- Closes the left gear case of a pocket toy robot and carries the outer ends of its shafts.
- Datum: wheel axle, as (back, up); x runs outward from the robot's middle. Sizes in mm.
- Case opening: the hull of circles (−5.7, −3.2) r 1.15; (11.7, −2.35) r 2; (18.9, 0.7) r 3.05; (13.7, 6.1) r 6.95; (10.7, 15.2) r 2; (0, 11.8) r 6.8; joined with r 7.05 round the axle.
- At (0, 0) a gear's 5 mm journal turns at 95 rpm, greased, with up to 2.5 N of tooth force. The gears end at x = 14.7.
- Fixed steel pin, 1.2 across, at (6.3, 4.25), ending at x = 15.75.
- Case peg, 1.2 across, at (−5.3, 5.8), ending at x = 16.1.
- Bosses for 1.7 tapping screws (head 1.4 high) at (11.7, −2.35) and (10.7, 15.2), faces at x = 13.9.
- The wheel's hub, 5 across, starts at x = 16.5; its rim at x = 17.5.
- 200,000 a year.

The cover has to hold two shafts in line while a wheel turns just outside it. It is a moulded ABS plate, 1.3 mm thick from x = 14.8 to 16.1, with about 0.1 mm of room round its edge. The edge doesn't locate it: the peg and the gear pin do, in bores of 1.26 and 1.23 mm.

The journal runs in a 5.1 mm bore. A 7 mm boss lengthens it to x = 16.4, just short of the hub. Less the 0.3 mm lead-in at its mouth, 1.3 mm of the bore carries the journal. The pressure is 2.5/(5 × 1.3) = 0.38 MPa, which greased ABS bears at this speed. The pin's bore is blind, under a small boss, so the pin can't walk out into the wheel.

A screw head on the plate's outer face would end at x = 17.5, right at the wheel's rim. The seats are therefore sunk to x = 15.1, and the plate is thickened inward there, down to the bosses, which keeps 1.2 mm under each head.

The model, in CadQuery:

```python
"""Gear cover left. Here y runs back and z up from the ground, and the wheel axle lies at y = -1.2, z = 12."""

import math
import cadquery as cq


def tan(degrees):
    return math.tan(math.radians(degrees))


def polar(centre, length, degrees):
    return centre[0] + length * math.cos(math.radians(degrees)), centre[1] + length * math.sin(math.radians(degrees))


wheel_r, wheel_y = 12, -1.2
rib = 1.0
draft = 0.7
lead_in = 0.3
clear_d = 1.9
boss_d = 3.5
module, first_module = 0.4, 0.3  # the first is for the gears that drive the wheel; the second is the motor's stage
pinion_teeth, wheel_teeth, first_teeth = 8, 30, 42
centres, first_centres = module * (pinion_teeth + wheel_teeth) / 2, first_module * (pinion_teeth + first_teeth) / 2
idler_centres = 11.8
train_slope, train_kink, motor_angle = 24, 10, -46  # the kink suits the right case, where a swinging gear must leave one gear before it meets the next
span = 2 * centres * math.cos(math.radians(train_kink))
axle_at = (wheel_y, wheel_r)
shaft_at = polar(axle_at, span, train_slope)
carrier_angle = 180 + train_slope - train_kink
carrier_throw = 2 * math.degrees(math.asin(idler_centres / 2 / span)) - 2 * train_kink
second_at = polar(shaft_at, centres, carrier_angle)
idler_at = polar(shaft_at, span, carrier_angle - carrier_throw - train_kink)
motor_at = polar(shaft_at, first_centres, motor_angle)
pin_d, pin_x, pin_length, running = 1.2, 7.75, 8, 0.1  # all shafts and gears run greased in plain bores; the teeth keep a contact ratio over 1 with all this play taken up
journal_d, journal_end = 5, 16.5
room_wall = 1.15
inner, outer = 14.8, 16.1
cover_seat = 15.1
lobe_x = 16.4
lobe_r = 8.2
cover_pad_x = cover_seat - 1.2
keel_z, keel_corner, case_front = 6.3, 2.5, wheel_y - lobe_r
cover_screws, cover_peg, cover_peg_d = [(10.5, 9.65), (9.5, 27.2)], (-6.5, 17.8), 1.2
room_circles = [
    ((case_front + keel_corner, keel_z + keel_corner), keel_corner - 0.2),
    (cover_screws[0], 3.15),
    (motor_at, 4.2),
    (shaft_at, 8.1),
    (cover_screws[1], 3.15),
    ((wheel_y, idler_at[1]), 7.95),
]


def across(x):
    """A workplane in (y, z) at x."""
    return cq.Workplane("YZ", origin=(x, 0, 0))


def hull(circles, x0, x1, grow=0.0):
    """The solid that a band encloses, laid counter-clockwise round the circles in (y, z), from x0 to x1."""
    circles = [(c, r + grow) for c, r in circles]
    pairs = list(zip(circles, circles[1:] + circles[:1]))
    normals = [math.degrees(math.atan2(b[1] - a[1], b[0] - a[0]) - math.acos((r - s) / math.dist(a, b))) for (a, r), (b, s) in pairs]
    band = across(x0).moveTo(*polar(*circles[0], normals[-1]))
    for k, ((a, r), (b, s)) in enumerate(pairs):
        arrive, leave = normals[k - 1], normals[k]
        band = band.threePointArc(polar(a, r, arrive + (leave - arrive) % 360 / 2), polar(a, r, leave))
        if k < len(pairs) - 1:
            band = band.lineTo(*polar(b, s, leave))
    return band.close().extrude(x1 - x0)


def plate(x0, x1):
    """The cover's outline, from x0 to x1."""
    lobe = across(x0).center(*axle_at).circle(lobe_r - room_wall - 0.15).extrude(x1 - x0)
    return hull(room_circles, x0, x1, -room_wall - 0.1).union(lobe)


def boss(at, tip, root, d):
    """A boss, d across at its tip and wider by the draft at its root."""
    height = tip - root
    return across(root).center(*at).circle(d / 2 + height * tan(draft)).extrude(height, taper=draft)


def bore(at, mouth, floor, d, chamfer=lead_in):
    """A plain bore with a lead-in at its mouth."""
    depth = floor - mouth
    return (
        cq.Workplane("XY", origin=(mouth, *at))
        .polyline([(0, 0), (0, d / 2 + chamfer), (chamfer, d / 2), (depth, d / 2), (depth, 0)])
        .close()
        .revolve(360, (0, 0, 0), (1, 0, 0))
    )


seats = [[((y, z), boss_d / 2), ((y, z + outward * 3), boss_d / 2 + 0.2)] for (y, z), outward in zip(cover_screws, (-1, 1))]

cover = plate(inner, outer)
under = plate(inner, cover_pad_x)
for circles in seats:  # sunk seats keep the screws' heads off the wheel
    cover = cover.union(hull(circles, inner, cover_pad_x, 1.1).intersect(under))
    cover = cover.cut(hull(circles, cover_seat, outer + 1))

cover = (
    cover
    .union(boss(axle_at, journal_end - 0.1, outer, journal_d + 2))
    .union(boss(second_at, pin_x + pin_length + rib, outer, 3))
    .cut(across(inner - 2).pushPoints(cover_screws).circle(clear_d / 2).extrude(outer - inner + 2))
    .cut(bore(axle_at, inner, lobe_x + 1, journal_d + running))
    .cut(bore(second_at, inner, pin_x + pin_length + 0.05, pin_d + 0.03))
    .cut(bore(cover_peg, inner, outer + 1, cover_peg_d + 0.06, 0.15))
)

result = cover
```
